The base carries a 10.5 kg mains-powered bench instrument and closes it from below; 800 are needed a year. With x from the left, y from the front and z from the bench, M4 screws from below hold a metal deck, underside at z 55, at (100, 58), (390, 58), (90, 352), (330, 352), (480, 352) and (480, 246), and a cover, 580 × 381 mm overall at the z 62 joint, whose threads face down at (22, 66, 168), (22, 310, 164), (445, 18, 63), (565, 18, 63) and (567, 340, 63). Four 6 mm rubber feet screw on below, a fan above (100, 115) draws air through an 8 mm filter pad behind a 61.6 × 51.6 mm snap-in grille, cooling air leaves at the rear left, and drips from a doorway at x 433, y 47 to 205, must drain.

Screw seats at four levels, a filter well and drainage in one piece call for injection moulding, and 800 a year can carry the tool. Flame-retardant ABS suits a mains enclosure. The wall is 3.5 mm.

Each M4 screw runs up inside a hollow tower, 15 mm across at the top with a 9.5 mm bore. That keeps the tower wall near 2.8 mm, where a solid post would sink. Towers and bores are drafted 0.7°, and every opening faces along the pull, so no slides are needed.

A lip 1.55 mm thick rises 2 mm past the joint to locate the cover, and a 0.8 mm gap hides small mismatches outside. The filter well has five slots for air and two for the grille's snaps. Twelve slots of 40 × 3 mm, about 1,400 mm², let the cooling air out. An 8.5 mm high rim under the doorway catches drips round an 8 mm drain hole. Shallow V grooves run down the front and sides.

The part in CadQuery (millimetres):

```python
"""Base."""

from math import cos, radians, sin, tan
import cadquery as cq

WIDTH, DEPTH = 580, 381
WALL = 3.5
FLOOR_Z, LEDGE_Z, SEAM_Z, SHELF_Z, REAR_Z = 6, 50, 62, 79, 172
SIDE_DRAFT, FRONT_DRAFT, PLINTH_DRAFT, REAR_DRAFT = 5, 2, 3, 1
MAIN_X, MAIN_Y = (0, 432.5), (8, 341)
REAR_X, REAR_Y, PLINTH_Y = (26, 560.5), 223.5, 27
SHELF_X, SHELF_Y = 106, 357
BROW_Y, BROW_Z = 11.5, 161.5
DOORWAY_W = 158
GROOVES = 50
GROOVE_X = 38.5
GROOVE_PITCH = 10.4
GROOVE_W = 1.4
SEAM_GAP, LIP = 0.8, 2
COVER_BOSSES = [(22, 66, 168), (22, 310, 164), (445, 18, 63), (565, 18, 63), (567, 340, 63)]
CHASSIS_BOSSES = [(100, 58), (390, 58), (90, 352), (330, 352), (480, 352), (480, 246)]
FEET = [(535, 47), (55, 70), (55, 356), (535, 356)]
WELL, WELL_Z = (62, 52), 17  # air filter's well
VENT_X, VENT_YS = (45, 85), [235 + 8 * k for k in range(12)]  # air outlet in the floor
DECK, DECK_T = 60, 5
UNDER = DECK - DECK_T
MID_Y = 126  # middle of doorway
DUCT_Y = 115
FAN_X = 100


def block(xs, ys, zs, r, taper):
    """A box from the first z to the second, with upright corners of radius r."""
    way = 1 if zs[1] > zs[0] else -1
    plan = cq.Sketch().rect(xs[1] - xs[0], ys[1] - ys[0]).vertices().fillet(r)
    plane = cq.Plane((sum(xs) / 2, sum(ys) / 2, zs[0]), (1, 0, 0), (0, 0, way))
    return cq.Workplane(plane).placeSketch(plan).extrude(abs(zs[1] - zs[0]), taper=taper)


def span(size, middle=0):
    return middle - size / 2, middle + size / 2


def pegs(places, d, zs, draft):
    """Round upright pegs that widen from the first z to the second."""
    height = abs(zs[1] - zs[0])
    way = 1 if zs[1] > zs[0] else -1
    far = d / 2 + height * tan(radians(draft))
    peg = cq.Solid.makeCone(d / 2, far, height, cq.Vector(0, 0, zs[0]), cq.Vector(0, 0, way))
    return cq.Workplane("XY").newObject([peg.moved(cq.Location((x, y, 0))) for x, y in places])


def outline(corners, inset=0):
    """A sketch of (u, v) or (u, v, radius) corners."""
    face = cq.Face.makeFromWires(cq.Wire.makePolygon([cq.Vector(c[0], c[1], 0) for c in corners], close=True))
    for u, v, r in [c for c in corners if len(c) == 3]:
        corner = min(face.Vertices(), key=lambda p: (p.Center() - cq.Vector(u, v, 0)).Length)
        face = face.fillet2D(r, [corner])
    wire = face.outerWire()
    if inset:
        wire = wire.offset2D(-inset, "intersection")[0]
    return cq.Sketch().face(wire)


def lean(z, draft):
    return abs(z - SEAM_Z) * tan(radians(draft))


def lump(side, xs, draft, edge, inset):
    """One drafted block of the housing: its side view from seam to seam, between two leaning ends."""
    way = 1 if side[1][1] > SEAM_Z else -1
    past, far = SEAM_Z - 20 * way, SEAM_Z + 160 * way
    ends = [(a[0] - (b[0] - a[0]) * 20 / abs(b[1] - SEAM_Z), past) for a, b in (side[:2], side[:-3:-1])]
    out, into = lean(past, draft), lean(far, draft)
    profile = outline([ends[0], *side[1:-1], ends[1]], inset)
    front = outline([(xs[0] - out, past), (xs[1] + out, past), (xs[1] - into, far), (xs[0] + into, far)], inset)
    body = (
        cq.Workplane("YZ", origin=(-20, 0, 0)).placeSketch(profile).extrude(WIDTH + 40)
        .intersect(cq.Workplane("XZ", origin=(0, DEPTH + 20, 0)).placeSketch(front).extrude(DEPTH + 40))
    )
    return (
        body.faces("<X or >X").edges()
        .filter(lambda e: abs(e.Center().z - past) > inset + 1)
        .fillet(max(edge - inset, 1))
    )


def side_view(ys, z, drafts, radii):
    return [(ys[0], SEAM_Z), (ys[0] + lean(z, drafts[0]), z, radii[0]), (ys[1] - lean(z, drafts[1]), z, radii[1]), (ys[1], SEAM_Z)]


def base_form(inset):
    drafts = (FRONT_DRAFT, FRONT_DRAFT)
    return (
        lump(side_view(MAIN_Y, LEDGE_Z, drafts, (6, 5)), MAIN_X, SIDE_DRAFT, 4, inset)
        .union(lump(side_view((PLINTH_Y, DEPTH), FLOOR_Z, (PLINTH_DRAFT, PLINTH_DRAFT), (5, 5)), REAR_X, PLINTH_DRAFT, 4, inset))
        .union(lump(side_view((0, SHELF_Y), LEDGE_Z, drafts, (10, 5)), (SHELF_X + 30, WIDTH), PLINTH_DRAFT, 4, inset))
        .union(lump(side_view((0, 40), LEDGE_Z, drafts, (10, 10)), (SHELF_X, SHELF_X + 60), SIDE_DRAFT, 9.5, inset))
    )


def seam_outline(inset):
    """The cover's outline where it meets the base."""
    drafts = (FRONT_DRAFT, FRONT_DRAFT)
    main = [(MAIN_Y[0], SEAM_Z), (BROW_Y, BROW_Z, 7), (MAIN_Y[1] - lean(BROW_Z, REAR_DRAFT), BROW_Z, 5), (MAIN_Y[1], SEAM_Z)]
    cover = (
        lump(main, MAIN_X, SIDE_DRAFT, 4, inset)
        .union(lump(side_view((REAR_Y, DEPTH), REAR_Z, (FRONT_DRAFT, REAR_DRAFT), (12, 5)), REAR_X, PLINTH_DRAFT, 4, inset))
        .union(lump(side_view((0, SHELF_Y), SHELF_Z, drafts, (12, 5)), (SHELF_X + 30, WIDTH), PLINTH_DRAFT, 4, inset))
        .union(lump(side_view((0, 40), SHELF_Z, drafts, (12, 12)), (SHELF_X, SHELF_X + 60), SIDE_DRAFT, 10, inset))
    )
    return cq.Workplane("XY").add(cover).section(SEAM_Z).faces()


def groove(start, way, out, length):
    """A V groove that runs from a point on a wall."""
    return cq.Workplane(cq.Plane(start, out, way)).polygon(4, GROOVE_W).extrude(length).val()


TOWERS = COVER_BOSSES + [(x, y, UNDER) for x, y in CHASSIS_BOSSES]  # screw wells

s, c, top = sin(radians(PLINTH_DRAFT)), cos(radians(PLINTH_DRAFT)), LEDGE_Z - 0.5
step = lean(top, PLINTH_DRAFT)

room = base_form(WALL)
for x, y, z in TOWERS:
    room = room.cut(pegs([(x, y)], 15, (z, 0), 0.7))
room = room.cut(pegs(FEET, 8.5, (FLOOR_Z + 13, 0), 1))
room = room.cut(block(span(WELL[0] + 7, FAN_X), span(WELL[1] + 7, DUCT_Y), (WELL_Z + WALL, 0), 5, -1))

# catches what drips from the doorway
sump = block((416, 450), span(DOORWAY_W + 12, MID_Y), (FLOOR_Z + WALL, FLOOR_Z + 12), 6, 1).cut(
    block((418.2, 447.8), span(DOORWAY_W + 7.6, MID_Y), (FLOOR_Z + WALL, FLOOR_Z + 12), 4, -1)
)

rim = (
    cq.Workplane("XY")
    .box(WIDTH + 10, DEPTH + 10, SEAM_Z - SEAM_GAP, centered=False)
    .translate((-5, -5, 0))
    .union(seam_outline(WALL / 2 + 0.2).translate((0, 0, -LIP)).extrude(2 * LIP, combine=False))
)

base = base_form(0).cut(room).intersect(rim).union(sump)
for x, y, z in TOWERS:
    if z > SEAM_Z + LIP:
        base = base.union(pegs([(x, y)], 15, (z, SEAM_Z + LIP), 0.7))
    base = base.cut(pegs([(x, y)], 9.5, (z - WALL, 0), 0.7))
    base = base.cut(pegs([(x, y)], 4.5, (z, z - WALL), 1))
base = base.union(pegs(FEET, 26, (FLOOR_Z - 4, FLOOR_Z), 5))
base = base.cut(pegs(FEET, 21, (FLOOR_Z, FLOOR_Z - 4), 3))
base = base.cut(cq.Workplane("XY", origin=(0, 0, FLOOR_Z)).pushPoints(FEET).circle(3.1 / 2).extrude(13))
base = base.cut(block(span(WELL[0], FAN_X), span(WELL[1], DUCT_Y), (WELL_Z, 0), 1.5, -1))
for x, long in [(7.5 * k, 36) for k in range(-2, 3)] + [(-28, 12), (28, 12)]:  # air inlet and slots for two snaps
    base = base.cut(block(span(4, FAN_X + x), span(long, DUCT_Y), (WELL_Z + WALL, WELL_Z), 1, -1))
base = base.cut(pegs([(433, MID_Y)], 8, (FLOOR_Z + WALL, FLOOR_Z), 1))
for y in VENT_YS:
    base = base.cut(block(VENT_X, span(3, y), (FLOOR_Z, FLOOR_Z + WALL), 1, -1))

grooves = [groove((GROOVE_X + k * GROOVE_PITCH, PLINTH_Y + step, top), (0, s, -c), (0, -c, -s), top - FLOOR_Z) for k in range(GROOVES)]
for x, way in ((REAR_X[0] + step, 1), (REAR_X[1] - step, -1)):
    grooves += [groove((x, PLINTH_Y + 13 + k * GROOVE_PITCH, top), (way * s, 0, -c), (-way * c, 0, -s), top - FLOOR_Z) for k in range(32)]
base = base.cut(cq.Workplane("XY").newObject(grooves))

result = base
```
